A child held in a walking robot leans back against this cushion with up to 170 N, and it should also steady the pelvis a little from the sides. It is fixed to the front of a flat metal plate, 124 mm wide, that spans 505 to 600 mm above the floor round a window of 92 × 49 mm; another cushion starts at 590 mm, and the hip drives leave 240 mm between them at their closest, with a 4 mm strap passing on each side of the cushion. Thirty a year are needed, for indoor use against clothing.

The cushion has to be soft behind the pelvis and still hold it sideways, so it is one strip of foam, 18 mm thick, cut flat and bent into a shallow U. That needs no mould for 30 pieces a year. Foam alone doesn't keep the U: glued to the plate, it is gripped only at its flat middle, so it springs open toward the hip drives, and its ends give way to a sideways push. It therefore needs a backing of 2 mm aluminium sheet, bent to the same U with an inside radius of 48 mm, glued between foam and plate and ending 5 mm inside the foam's edge. This sheet is a piece of its own and is asked of the plate's designer; the foam is drawn 2 mm clear of the plate to make room for it. The foam is glued to the sheet right out to the sheet's ends. The strap on each side helps to carry the child and rubs on this sheet, so the sheet's edges are rounded to a 1 mm radius and smoothed by hand before the foam goes on. Foam and sheet together are 20 mm thick.

The middle is straight for about 117 mm, which covers nearly the full width of the plate and is glued round its window. Over that stretch, 88 mm high, 170 N would be about 17 kPa, but without the sheet the foam has nothing behind it at the window and below the plate. On the 52 cm² that the plate does back, it would be about 33 kPa; the aluminium sheet bridges the window and brings that down to about 19 kPa. The ends turn forward on a 39 mm radius, measured midway through the foam, and reach 56 mm ahead of the plate.

Outside, the foam's U is 214 mm wide, and 217 mm with the sheet. That leaves 11 mm on each side at the closest hip setting, enough for the strap and some play. The top stands at 588 mm in the middle, 2 mm below the upper cushion. Toward the ends the height tapers to 58 mm.

CAD program (CadQuery, mm):

```python
"""Pelvic pad."""

import math
import cadquery as cq

BACK_Y = -52
BACK_T = 4
PELVIC_T = 20  # the foam with its backing
BACKING_T = 2  # the aluminium sheet that holds the foam's U, a piece of its own
PAD_FACE = BACK_Y - BACK_T

# The middle line of the pad in XY, symmetric about x = 0: its +x corner, the corner's radius and its +x end
CORNER = (96, PAD_FACE - PELVIC_T / 2)
CORNER_R = 40
END = (99, -112)

HEADING = math.degrees(math.atan2(CORNER[1] - END[1], END[0] - CORNER[0]))
TANGENT = CORNER_R * math.tan(math.radians(HEADING / 2))
SIDE = math.dist(CORNER, END) - TANGENT
BEND = CORNER_R * math.radians(HEADING)
FRONT = 2 * (CORNER[0] - TANGENT)
LEGS = [(SIDE, 0), (BEND, -HEADING), (FRONT, 0), (BEND, -HEADING), (SIDE, 0)]  # (length, turn in degrees)
LENGTH = sum(length for length, _ in LEGS)

# The flowing edges: (share of the length, lower z, upper z)
ROWS = [(0, 520, 578), (0.25, 504, 587), (0.5, 500, 588), (0.75, 504, 587), (1, 520, 578)]


def polar(r, angle):
    return cq.Vector(r * math.cos(math.radians(angle)), r * math.sin(math.radians(angle)), 0)


def at(s, aside=0):
    """The point at s along the middle line, moved to its left by aside."""
    spot, way = cq.Vector(-END[0], END[1], 0) + polar(min(s, 0), HEADING), HEADING
    for length, turn in [*LEGS, (math.inf, 0)]:
        run = min(max(s, 0), length)
        swing = turn * run / length
        chord = 2 * length / math.radians(turn) * math.sin(math.radians(swing / 2)) if turn else run
        spot, way, s = spot + polar(chord, way + swing / 2), way + swing, s - run
    return spot + polar(aside, way + 90)


def eased(rows, f):
    """The values of rows (f, a, b) at f, on a curve that doesn't overshoot them."""
    rates = [[(v - u) / (b[0] - a[0]) for u, v in zip(a[1:], b[1:])] for a, b in zip(rows, rows[1:])]
    slopes = [[2 * p * q / (p + q) if p * q > 0 else 0 for p, q in zip(a, b)] for a, b in zip(rates, rates[1:])]
    first, final = ([(3 * rate - slope) / 2 for rate, slope in zip(rates[end], slopes[end])] for end in (0, -1))
    slopes = [first, *slopes, final]
    k = min(max(sum(row[0] <= f for row in rows) - 1, 0), len(rows) - 2)
    h = rows[k + 1][0] - rows[k][0]
    t = (f - rows[k][0]) / h
    return [(1 + 2 * t) * (1 - t) ** 2 * a + t * (1 - t) ** 2 * h * p + t * t * (3 - 2 * t) * b + t * t * (t - 1) * h * q
            for a, b, p, q in zip(rows[k][1:], rows[k + 1][1:], slopes[k], slopes[k + 1])]


def tailor(body, t, rows):
    """Trims a bent sheet to flowing edges: rows of (share of its length, lower z, upper z)."""
    count = 2 * round(LENGTH / 10)
    stations = [-0.5 + (LENGTH + 1) * k / count for k in range(count + 1)]
    for edge, away in enumerate((-200, 200)):
        rails = [
            cq.Edge.makeSpline(
                [at(s, aside) + cq.Vector(0, 0, eased(rows, s / LENGTH)[edge]) for s in stations],
                parameters=stations,
            )
            for aside in (-t / 2 - 2, t / 2 + 2)
        ]
        waste = cq.Solid.extrudeLinear(cq.Face.makeRuledSurface(*rails), cq.Vector(0, 0, away))
        body = body.cut(cq.Workplane(obj=waste))
    return body


def xy(s, aside):
    spot = at(s, aside)
    return spot.x, spot.y


inner, outer = -PELVIC_T / 2, PELVIC_T / 2 - BACKING_T
bend_1, bend_2 = SIDE, SIDE + BEND + FRONT  # where the bends start

cushion = (
    cq.Workplane("XY", origin=(0, 0, 490))
    .moveTo(*xy(0, inner))
    .lineTo(*xy(bend_1, inner))
    .threePointArc(xy(bend_1 + BEND / 2, inner), xy(bend_1 + BEND, inner))
    .lineTo(*xy(bend_2, inner))
    .threePointArc(xy(bend_2 + BEND / 2, inner), xy(bend_2 + BEND, inner))
    .lineTo(*xy(LENGTH, inner))
    .lineTo(*xy(LENGTH, outer))
    .lineTo(*xy(bend_2 + BEND, outer))
    .threePointArc(xy(bend_2 + BEND / 2, outer), xy(bend_2, outer))
    .lineTo(*xy(bend_1 + BEND, outer))
    .threePointArc(xy(bend_1 + BEND / 2, outer), xy(bend_1, outer))
    .lineTo(*xy(0, outer))
    .close()
    .extrude(110)
)

result = tailor(cushion, PELVIC_T, ROWS)
```
